This is the fixed ring of a crossed roller bearing in a robot joint's gear unit. Datum: its motor-side face; depths run away from the motor.

1. 48 rollers, 5.5 × 5.4 mm, on an 85 mm circle at depth 11.2. The outer ring is whole, with an 86 mm bore.
2. Rollers enter through this ring. A plug closes the way: 8 mm shank, head 10.5 × 1 mm seated 33.8 mm from the axis, with a flat 4.5 mm from the plug's centre toward the motor. A 2.5 × 12 mm dowel crosses it at radius 36.
3. A shaft seal runs on 84 mm, at depths 0.8 to 5.8. A lip presses on the far face, depth 16.5, at radius 41.
4. A gear ring seats on the datum face with a 67.97 mm spigot, 2.5 mm long, and a 68 × 1 O-ring. Sixteen M4 bolts (first at 11.25°) and four M3 screws (first at 0°) on 77 mm hold it.
5. A flexing tube, 62 mm across, passes inside.
6. Loads: 232 Nm tilting with 3,900 N across.
7. 10,000 a year.

The ring needs a hard raceway and tapped holes close behind it. I use 100Cr6, forged as a ring and turned, with only the raceway and the 84 mm seal land induction hardened, so the threads stay in soft steel. The land needs at least 45 HRC, or the shaft seal wears a groove in it. Its skin may be 0.8 mm deep at most, since the M4 threads lie 1.5 mm beneath it, and the tapped holes are made after hardening. The M4 holes are drilled 7.3 mm deep and end 1.7 mm from the groove, clear of the hard skin.

The groove is a 90° V with a small relief at its point for the grinding wheel. The 8 mm filling hole passes a roller at any tilt, since its chamfered diagonal is 7.3 mm. It lies midway between two bolt holes. A shallow pocket in the bore stops the plug's head, and the pocket's ledge turns its flat the right way. The dowel's hole is 0.02 mm tight.

The 66 mm bore clears the unflexed tube by 2 mm all round. A 68 mm seat, 3 mm deep, takes the spigot. The step beside it is 0.8 mm deep and squeezes the 1 mm O-ring by a fifth. The 84 mm land and both end faces are ground.

The part in CadQuery (millimetres):

```python
"""Inner ring. z runs along the axis toward the motor; the brief's datum face is at z = 22, so depth = 22 - z."""

import math
import cadquery as cq

BEARING_FRONT = 22
EDGE = 0.5  # chamfer of the outer edges
LEAD = 0.3  # lead-in of pilots and seats
HOLE_EDGE = 0.25
SPLINE_PCD = 77
SPLINE_HOLES = 16
BOLT_D = 4
BOLT_PITCH = 0.7
BOLT_THREAD, BOLT_DRILLED = 6.2, 7.3  # the holes end short of the raceway's hardened skin
DRILL_POINT = 140
SCREWS = 4
SCREW_D = 3
SCREW_PITCH = 0.5
SCREW_THREAD, SCREW_DRILLED = 5.6, 7
ROLLER_D = 5.5
ROLLER_PCD = 85
ROLLER_Z = 10.8
RING_GAP = 1  # between the rings' shoulders
RELIEF_W, RELIEF_DEPTH = 1.2, 0.2  # grinding relief under the point of each V
INNER_REAR, INNER_BORE, BORE_EDGE = 5.5, 66, 1
PLUG_D = 8
PLUG_PLAY = 0.02
PLUG_FLAT = 4.5
PLUG_SEAT, SEAT_W, SEAT_CORNER = 33.8, 21, 5  # the pocket in the inner ring's bore that takes the head
PIN_D = 2.5
PIN_GRIP = 0.02
PIN_R = 36
PIN_DRILLED = 13
V_DEPTH = ROLLER_D / math.sqrt(2)  # from the pitch circle to the point of a V
INNER_D = ROLLER_PCD - RING_GAP
ORING_GROOVE_W = 1.4
ORING_GROOVE_DEPTH = 0.8
SPIGOT_D = 68
SPIGOT_SEAT = 3
PLUG_ANGLE = 45  # between two bolt holes of the inner ring


def circle_points(pcd, count, start=0.0):
    """Centres of holes spaced evenly on a circle."""
    angles = [math.radians(start + k * 360 / count) for k in range(count)]
    return [(pcd / 2 * math.cos(a), pcd / 2 * math.sin(a)) for a in angles]


SPLINE_BOLTS = circle_points(SPLINE_PCD, SPLINE_HOLES, 180 / SPLINE_HOLES)
FRONT_SCREWS = circle_points(SPLINE_PCD, SCREWS)
PIN_AT = circle_points(2 * PIN_R, 1, PLUG_ANGLE)[0]


def raceway(side, stock=0.0):
    """Corners of a 90 degree V groove and its relief, front to rear. side: 1 in the outer ring, -1 in the inner."""
    pitch, depth = ROLLER_PCD / 2, V_DEPTH - stock * math.sqrt(2)
    mouth = RING_GAP / 2
    half = [(mouth, depth - mouth), (depth - RELIEF_W / 2, RELIEF_W / 2), (V_DEPTH + RELIEF_DEPTH, RELIEF_W / 2)]
    return [(pitch + side * r, ROLLER_Z + z) for r, z in half] + [(pitch + side * r, ROLLER_Z - z) for r, z in half[::-1]]


def turned(points):
    """A round body about z from the corners (radius, z) of its half section."""
    return cq.Workplane("XZ").polyline(points).close().revolve(360, (0, 0, 0), (0, 1, 0))


def chamfered_hole(d, depth, edge):
    """The room of a reamed hole that goes down from z = 0."""
    return turned([(0, 0), (d / 2 + edge, 0), (d / 2, -edge), (d / 2, -depth), (0, -depth)])


def tapped_hole(d, pitch, thread, drilled):
    """The room of a blind tapped hole that goes down from z = 0."""
    core = (d - pitch) / 2
    point = core / math.tan(math.radians(DRILL_POINT / 2))
    return turned([(0, 0), (d / 2 + HOLE_EDGE, 0), (d / 2, -HOLE_EDGE), (d / 2, -thread), (core, -thread), (core, -drilled), (0, -drilled - point)])


r, bore, seat, groove_floor = INNER_D / 2, INNER_BORE / 2, SPIGOT_D / 2, BEARING_FRONT - ORING_GROOVE_DEPTH
ring = turned([
    (bore + BORE_EDGE, INNER_REAR), (r - LEAD, INNER_REAR), (r, INNER_REAR + LEAD),
    *raceway(-1)[::-1],
    (r, BEARING_FRONT - EDGE), (r - LEAD, BEARING_FRONT),
    (seat + ORING_GROOVE_W, BEARING_FRONT), (seat + ORING_GROOVE_W, groove_floor), (seat, groove_floor),
    (seat, BEARING_FRONT - SPIGOT_SEAT), (bore, BEARING_FRONT - SPIGOT_SEAT - BORE_EDGE), (bore, INNER_REAR + BORE_EDGE)])

front = cq.Workplane("XY", origin=(0, 0, BEARING_FRONT))
bolt_hole = tapped_hole(BOLT_D, BOLT_PITCH, BOLT_THREAD, BOLT_DRILLED).val()
screw_hole = tapped_hole(SCREW_D, SCREW_PITCH, SCREW_THREAD, SCREW_DRILLED).val()
ring = ring.cut(front.pushPoints(SPLINE_BOLTS).eachpoint(lambda loc: bolt_hole.moved(loc), True))
ring = ring.cut(front.pushPoints(FRONT_SCREWS).eachpoint(lambda loc: screw_hole.moved(loc), True))

# Pocket for the plug's head, open to the rear: its wall stops the head, and its ledge clocks the head's flat
pocket = (
    cq.Workplane("XY")
    .box(SEAT_W, SEAT_W, ROLLER_Z + PLUG_FLAT + PLUG_PLAY - INNER_REAR, centered=(True, True, False))
    .edges("|Z").fillet(SEAT_CORNER)
    .translate((PLUG_SEAT - SEAT_W / 2, 0, INNER_REAR))
    .rotate((0, 0, 0), (0, 0, 1), PLUG_ANGLE)
)
ring = ring.cut(pocket)

# Filling hole for the rollers, and the hole for the pin that locks its plug
filling_hole = (
    chamfered_hole(PLUG_D, ROLLER_PCD / 2 - PLUG_SEAT, LEAD)
    .rotate((0, 0, 0), (0, 1, 0), -90)
    .translate((PLUG_SEAT, 0, ROLLER_Z))
    .rotate((0, 0, 0), (0, 0, 1), PLUG_ANGLE)
)
pin_hole = (
    chamfered_hole(PIN_D - PIN_GRIP, PIN_DRILLED, HOLE_EDGE)
    .rotate((0, 0, 0), (1, 0, 0), 180)
    .translate((*PIN_AT, INNER_REAR))
)
ring = ring.cut(filling_hole).cut(pin_hole)

result = ring
```
